Two rails, 80 mm high, run along the top of a deep-sea vehicle's frame with their facing sides 740 mm apart, and this part ties them together and carries a thruster. A foam pack rests on rails and tie alike, with up to 5 kN on the tie. The thruster's bracket, a plate 12 mm thick and 150 mm wide, is welded under it, 197 mm from the middle; the thruster weighs 18 kg, and pushes with up to 1 kN along the tie, 190 mm below its underside. Lifts can triple all weights, sea water fills the frame, and the yearly need is two.

The tie has to meet the rails over their full height and give the foam a level seat. That calls for 80 mm of height, so I take 6061 box of 80 x 80 x 8 mm, sawn square to 740 mm and welded at both ends.

Strength is not what sizes it. In a snatched lift the foam's 5 kN becomes 15 kN and gives 15 kN x 740 / 8 = 1,390 N m, the thrust 1 kN x 230 mm = 230 N m at the bracket, and the thruster's weight in the same lift about 100 N m. All at once, on 50,400 mm³, they make 34 MPa, against some 110 MPa beside a weld. A shallower section would carry this, but would need packing under the foam.

The flood holes, 12 mm, go through the upright sides 70 mm from each end. There neither the foam above nor the bracket below can cover them.

The part in FreeCAD (millimetres):

```python
"""Top tie."""

import FreeCAD as App
import Part
from FreeCAD import Vector

FLOOD_D, FLOOD_END = 12, 70  # every tube floods at depth
TOP_BEAM = (80, 80, 8)
TOP_RAIL_Y = 410


def box_section(section, start, end):
    """A length of box section along x, with its flood holes."""
    w, h, wall = section
    outer = Part.makeBox(end - start, w, h, Vector(start, -w / 2, -h / 2))
    inner = Part.makeBox(end - start, w - 2 * wall, h - 2 * wall, Vector(start, wall - w / 2, wall - h / 2))
    holes = [
        Part.makeCylinder(FLOOD_D / 2, 2 * w, Vector(x, -w, 0), Vector(0, 1, 0))
        for x in (start + FLOOD_END, end - FLOOD_END)
    ]
    return outer.cut(inner).cut(holes)


tie = box_section(TOP_BEAM, TOP_BEAM[0] / 2 - TOP_RAIL_Y, TOP_RAIL_Y - TOP_BEAM[0] / 2)

result = tie
Part.show(result)
```
